The upper arm of a robot is an aluminium tube, and its lower end must be clamped to the shoulder joint. We need the piece between them, 300 a year.

Datum is the clamped face, Z toward the tube. The joint's ring has a 110 mm bore and twelve recesses for teeth 1.5 mm high and 8 mm wide at the root, with flanks that lean 30° from the axis; the one at +X is 11 mm. Two half clamps grip a lip 126 mm across and 2.6 mm thick with a 30° flank. They fill the room from 119 to 149 mm across up to Z 6.7, and a rubber band over them needs a shoulder 151 mm across at Z 7.

The tube is 110 mm outside and starts at Z 34. It is bored to 99 mm for 26 mm, and has a 4 mm dowel hole on the −X side, 13 mm from its end.

A hard stop bends the joint with 690 N m. Wires run through the middle. The tube's far end must keep its angle to the teeth.

The tube has to be held without play and at a fixed angle. Welding would soften and warp it, so this end is bonded in. All but the teeth and the dowel hole is round, so it is turned from 6061-T6 hollow bar, and the teeth are milled.

From the 151 mm shoulder the outside sweeps in a curve to the tube's 110 mm. The bore narrows from 110 to 86 mm, which leaves room for the wires.

The spigot is 25 mm long and 98.84 mm across, so the glue line is 0.08 mm. Its first 2 mm are relieved. The full-size part is 22 mm long, and the stop shears the glue with 690,000 / (π × 49.4² × 22) = 4 MPa.

That relief is also the weakest section: 690,000 / 37,100 = 19 MPa.

A reamed hole at Z 47 takes the dowel, opposite the wide tooth. It fixes the angle while the glue cures.

CAD program (CadQuery, mm):

```python
"""Shoulder flare."""

from math import radians, tan
import cadquery as cq

# outside
radius = 75.5
gap = 14  # width of a seam
# coupling
lip = 63
neck = 59
bore = 55
lip_t = 2.6
tooth_h = 1.5
tooth_w = 8

DOWEL_GRIP = 0.01
FLANK = 30
TEETH = 12
INDEX_EXTRA = 3
UPPER_D = 110
UPPER_WALL = 6
SPIGOT_L = 25
TUBE_SKIM = 0.5
GLUE_LINE = 0.08
LINK_PIN, LINK_PIN_Z = 4, 13  # a dowel at each end clocks the coupling
FLARE_L = 34


def coupling():
    """From the bore over the face and the lip to the foot of the neck."""
    root = lip_t + (lip - neck) * tan(radians(FLANK))
    return [(bore, 0.4), (bore + 0.4, 0), (lip - 0.3, 0), (lip, 0.3), (lip, lip_t), (neck, root), (neck, gap / 2)]


def tooth_widths():
    """Angle and root width of each tooth; the wide one sets the orientation."""
    return [(360 * k / TEETH, tooth_w + INDEX_EXTRA * (k == 0)) for k in range(TEETH)]


def teeth():
    crown = cq.Workplane("XY")
    for angle, width in tooth_widths():
        root = width / 2
        tip = root - tooth_h * tan(radians(FLANK))  # flanks lean 30 degrees from the axis
        wedge = (
            cq.Workplane("YZ", origin=(bore - 2, 0, 0))
            .polyline([(-root, 0), (root, 0), (tip, -tooth_h), (-tip, -tooth_h)])
            .close()
            .extrude(lip - bore + 3)
            .rotate((0, 0, 0), (0, 0, 1), angle)
        )
        crown = crown.add(wedge)
    ring = (
        cq.Workplane("XY", origin=(0, 0, -2 * tooth_h))
        .circle(lip - 0.3)
        .circle(bore + 0.4)
        .extrude(2 * tooth_h + 1)
    )
    return [ring.intersect(cq.Workplane(obj=wedge)) for wedge in crown.vals()]


def spigot(d, wall, z):
    """The end that is bonded into a tube, from its shoulder round to its bore."""
    r = d / 2 - wall + TUBE_SKIM - GLUE_LINE
    inner, end = d / 2 - 2 * wall, z + SPIGOT_L
    return [(r - 0.5, z), (r - 0.5, z + 2), (r, z + 2), (r, end - 1), (r - 1, end), (inner + 0.5, end), (inner, end - 0.5)]


r = UPPER_D / 2

end = (
    cq.Workplane("XZ")
    .polyline(coupling() + [(radius, gap / 2), (radius, gap / 2 + 1.2), (radius - 2, gap / 2 + 2)])
    .radiusArc((r, FLARE_L), 28)
    .polyline(
        spigot(UPPER_D, UPPER_WALL, FLARE_L) + [(r - 2 * UPPER_WALL, FLARE_L - 6), (bore, gap)],
        includeCurrent=True,
    )
    .close()
    .revolve(360, (0, 0), (0, 1))
)

for tooth in teeth():
    end = end.union(tooth)

pin = (
    cq.Workplane("YZ", origin=(-r, 0, FLARE_L + LINK_PIN_Z))
    .circle((LINK_PIN - DOWEL_GRIP) / 2)
    .extrude(3 * UPPER_WALL)
)

result = end.cut(pin)
```
